The front housing closes a servo motor's drive end and bolts it to a robot. Datum: mounting face z 0, rearward, on the shaft axis.

- Robot: M10 screws at (−88, −15), (101, 18), (87, −35), with 5 mm of belt adjustment each way at 75° to x.
- Shaft seal: 47 × 7 mm, ending at z 7.3.
- Bearing: outer ring 72 × 19 mm from z 12, sliding, with a wave washer 2.8 mm high ahead of it and a 2 mm O-ring around it against creep.
- Stator face: z 42, 150 mm square, corners R24, with a 141.94 × 4 mm register. Pins of 5 mm at ±(68, 45) protrude 3.5 mm. M5 bolts on a 122 mm square reach z 33.5.
- Coil heads: radius 48 to 63 mm, from z 18.

The bearing carries 1,480 N at about 100 °C; the belt pulls 1,000 N. IP54. We need 1,500 a year.

One piece has to tie seal, bearing, stator and mounting together. I cast it in A356 in a gravity die, which pays at 1,500 a year, and turn the seats from both ends.

The plate is 8 mm thick. Its three slots, 11 × 30 mm, give 19 mm between end centres. With 20 mm washers about 15 mm is usable, at least 5.8 mm each way, because the left washer then meets the neck's 1.5 mm fillet.

The neck is an octagon, 150 mm across flats, and runs into a square lip that matches the stator.

The bearing hub is 85 mm across. That leaves 6.5 mm of wall around the seat and 5.1 mm at the O-ring groove, where the draft has widened the hub. Six ribs, 6 mm wide, join hub and neck. They stop at z 15, 3 mm short of the coil heads.

Pads under the lip lengthen the M5 threads to 9 mm, of which the bolts use 8.5. Inner walls have 2° of draft.

The part in FreeCAD (millimetres):

```python
"""Front housing."""

import math
import FreeCAD as App
import Part
from FreeCAD import Vector

SQUARE = 150
CORNER_R = 24
TIE_SQUARE = 122
TIE_PAD_R, TIE_PAD_T = 7, 2  # pads under the front lip take the bolts' tips
REGISTER_D = 142  # centres on the stator's register
ROOM_D = 135  # inside the neck, before draft
DRAFT = 2
CAST_R = 3
LEAD = 0.5  # lead-in chamfer
PIN_SEAT = 5.3
PIN_AT = [(68, 45), (-68, -45)]
PIN_DEPTH_FRONT = 4
PLATE_T = 8
PLATE_CORNERS = [(-31, -75, 0), (-101, -28, 10), (-87, 26, 20), (-46, 96.5, 35), (77, 63, 20),  # x, y, radius
                 (116, 36, 12), (86, -75, 12)]
SLOT_W, SLOT_L, SLOT_ANGLE, SLOT_EDGE = 11, 30, 75, 0.5  # for M10 screws with washers, 20 N m; the motor slides along them to tension the belt
SLOT_AT = [(-88, -15), (101, 18), (87, -35)]
LIP_Z = 35
NECK_FACETS, NECK_R = 8, 1.5
NOTCH_FROM, NOTCH_TO, NOTCH_DEPTH, NOTCH_DRAFT = 11, 30, 5, 1
FRONT_HUB_D, FRONT_HUB_Z = 85, 32
RIBS, RIB_W, RIB_Z, RIB_R = 6, 6, 15, 2
SEAL_D = 47
SEAL_DEPTH = 7.3
SEAL_STOP_D = 40
SEAL_CONE = 20  # lead-in of its seat, in degrees
WAVE_Z = 9.2
WAVE_HIGH = 2.8
FRONT_BEARING = (30, 44.5, 72, 19)  # 6306: bore, inner ring, outside, width
FRONT_BEARING_Z = WAVE_Z + WAVE_HIGH
FRONT_SEAT_D = FRONT_BEARING[2] + 0.02  # G6: the outer ring slides, hot or cold
CREEP_GROOVE_W = 2.65
CREEP_GROOVE_D = 75.4
CREEP_Z = FRONT_BEARING_Z + FRONT_BEARING[3] / 2
STACK_Z = 42
RING_T = 4
ORIGIN, AXIS_Z = Vector(0, 0, 0), Vector(0, 0, 1)


def square_of(side):
    return [(sx * side / 2, sy * side / 2) for sx, sy in ((1, 1), (-1, 1), (-1, -1), (1, -1))]


TIE_AT = square_of(TIE_SQUARE)


def outline(corners):
    """A closed outline through (x, y) or (x, y, radius) corners."""
    points = [Vector(c[0], c[1], 0) for c in corners]
    bends = []  # start, middle and end of each corner's arc
    for i, corner in enumerate(corners):
        p = points[i]
        r = corner[2] if len(corner) > 2 else 0
        if not r:
            bends.append((p, None, p))
            continue
        before = (points[i - 1] - p).normalize()
        after = (points[(i + 1) % len(points)] - p).normalize()
        half = before.getAngle(after) / 2
        reach = r / math.tan(half)
        middle = p + (before + after).normalize() * (r / math.sin(half) - r)
        bends.append((p + before * reach, middle, p + after * reach))
    edges = []
    for i, (start, middle, end) in enumerate(bends):
        edges.append(Part.LineSegment(bends[i - 1][2], start).toShape())
        if middle is not None:
            edges.append(Part.Arc(start, middle, end).toShape())
    return Part.Face(Part.Wire(edges))


def turned(corners):
    """Half a section through (r, z) or (r, z, radius) corners, revolved."""
    section = outline(corners).rotated(ORIGIN, Vector(1, 0, 0), 90)
    return section.revolve(ORIGIN, AXIS_Z, 360)


def prism(face, z, height):
    return face.translated(Vector(0, 0, z)).extrude(Vector(0, 0, height))


def polar(shape, count):
    return [shape.rotated(ORIGIN, AXIS_Z, i * 360 / count) for i in range(count)]


def holes(spots, d, z, depth):
    """Round holes from z, upward or downward."""
    return [Part.makeCylinder(d / 2, abs(depth), Vector(x, y, min(z, z + depth))) for x, y in spots]


def drafted(height):
    return height * math.tan(math.radians(DRAFT))


def facets(count, across):
    r = across / 2 / math.cos(math.pi / count)
    angles = [(2 * i + 1) * math.pi / count for i in range(count)]
    return outline([(r * math.cos(a), r * math.sin(a)) for a in angles])


def rounded_square(side, radius):
    return outline([(x, y, radius) for x, y in square_of(side)])


def notch():
    """A notch in the lip's side, drafted to widen upward."""
    slope = NOTCH_DEPTH / (NOTCH_TO - NOTCH_FROM)
    past = 1  # beyond the lip's side
    wires = []
    for z in (LIP_Z, STACK_Z):
        grow = (z - LIP_Z) * math.tan(math.radians(NOTCH_DRAFT))
        drop = grow * math.hypot(1, slope)
        a = Vector(NOTCH_FROM - (past + drop) / slope, SQUARE / 2 + past, z)
        b = Vector(NOTCH_TO + grow, SQUARE / 2 - NOTCH_DEPTH - grow * slope - drop, z)
        c = Vector(NOTCH_TO + grow, SQUARE / 2 + past, z)
        wires.append(Part.makePolygon([a, b, c, a]))
    return Part.makeLoft(wires, True, True)


def slot(x, y, z, length, width):
    r = width / 2
    h = length / 2 - r
    wire = Part.Wire([
        Part.LineSegment(Vector(-h, -r, 0), Vector(h, -r, 0)).toShape(),
        Part.Arc(Vector(h, -r, 0), Vector(h + r, 0, 0), Vector(h, r, 0)).toShape(),
        Part.LineSegment(Vector(h, r, 0), Vector(-h, r, 0)).toShape(),
        Part.Arc(Vector(-h, r, 0), Vector(-h - r, 0, 0), Vector(-h, -r, 0)).toShape(),
    ])
    wire.Placement = App.Placement(Vector(x, y, z), App.Rotation(AXIS_Z, SLOT_ANGLE))
    return wire


def front_casting():
    """The front housing before its bores, slots and holes are cut."""
    room, hub = ROOM_D / 2, FRONT_HUB_D / 2
    neck = prism(facets(NECK_FACETS, SQUARE), 0, LIP_Z)
    casting = Part.makeCylinder(SQUARE, PLATE_T).fuse(neck).removeSplitter()
    foot = [e for e in casting.Edges
            if len(e.Vertexes) == 2 and all(abs(v.Z - PLATE_T) < 1e-5 for v in e.Vertexes)]
    casting = casting.makeFillet(NECK_R, foot)
    plate = prism(outline(PLATE_CORNERS), 0, LIP_Z).fuse(neck).removeSplitter()
    casting = casting.common(plate).removeSplitter()

    lip = prism(rounded_square(SQUARE, CORNER_R), LIP_Z, STACK_Z - LIP_Z)
    lip = lip.cut(polar(notch(), 4))
    casting = casting.fuse(lip).removeSplitter()
    pads = prism(rounded_square(TIE_SQUARE + 2 * TIE_PAD_R, TIE_PAD_R), LIP_Z - TIE_PAD_T, TIE_PAD_T)
    casting = casting.fuse(pads).removeSplitter()

    casting = casting.cut(turned([
        (0, FRONT_HUB_Z), (hub, FRONT_HUB_Z), (hub + drafted(FRONT_HUB_Z - PLATE_T), PLATE_T, CAST_R),
        (room - drafted(STACK_Z - PLATE_T), PLATE_T, CAST_R), (room, STACK_Z), (0, STACK_Z)]))

    half = [(RIB_W, PLATE_T - 1), (RIB_W, PLATE_T), (RIB_W / 2, PLATE_T, RIB_R), (RIB_W / 2 - drafted(RIB_Z - PLATE_T), RIB_Z, RIB_R)]
    rib = outline(half + [(-x, *rest) for x, *rest in reversed(half)])
    rib.Placement = App.Placement(Vector(hub - 2, 0, 0), App.Rotation(Vector(1, 1, 1), 120))
    rib = rib.extrude(Vector(room - hub + 3, 0, 0))
    return casting.fuse(polar(rib, RIBS)).removeSplitter()


SEAL_SLOPE = math.tan(math.radians(SEAL_CONE))
FRONT_BORE = [(SEAL_D / 2 + LEAD, 0), (SEAL_D / 2, LEAD / SEAL_SLOPE), (SEAL_D / 2, SEAL_DEPTH), (SEAL_STOP_D / 2, SEAL_DEPTH), (SEAL_STOP_D / 2, WAVE_Z),
              (FRONT_SEAT_D / 2, WAVE_Z), (FRONT_SEAT_D / 2, FRONT_HUB_Z - LEAD), (FRONT_SEAT_D / 2 + LEAD, FRONT_HUB_Z)]
FRONT_REGISTER = [(REGISTER_D / 2, STACK_Z - RING_T - LEAD), (REGISTER_D / 2, STACK_Z - LEAD), (REGISTER_D / 2 + LEAD, STACK_Z)]

housing = front_casting()
housing = housing.cut(turned([(0, 0), *FRONT_BORE, (0, FRONT_HUB_Z)]))
housing = housing.cut(turned([(0, FRONT_REGISTER[0][1]), *FRONT_REGISTER, (0, STACK_Z)]))
housing = housing.cut(holes([(0, 0)], CREEP_GROOVE_D, CREEP_Z - CREEP_GROOVE_W / 2, CREEP_GROOVE_W))
for x, y in SLOT_AT:
    housing = housing.cut(Part.Face(slot(x, y, 0, SLOT_L, SLOT_W)).extrude(Vector(0, 0, PLATE_T)))
    housing = housing.cut(Part.makeLoft([
        slot(x, y, PLATE_T - SLOT_EDGE, SLOT_L, SLOT_W),
        slot(x, y, PLATE_T, SLOT_L + 2 * SLOT_EDGE, SLOT_W + 2 * SLOT_EDGE)], True, True))
housing = housing.cut(holes(TIE_AT, 5, STACK_Z, LIP_Z - TIE_PAD_T - STACK_Z))
housing = housing.cut(holes(PIN_AT, PIN_SEAT, STACK_Z, -PIN_DEPTH_FRONT))

result = housing.removeSplitter()
Part.show(result)
```
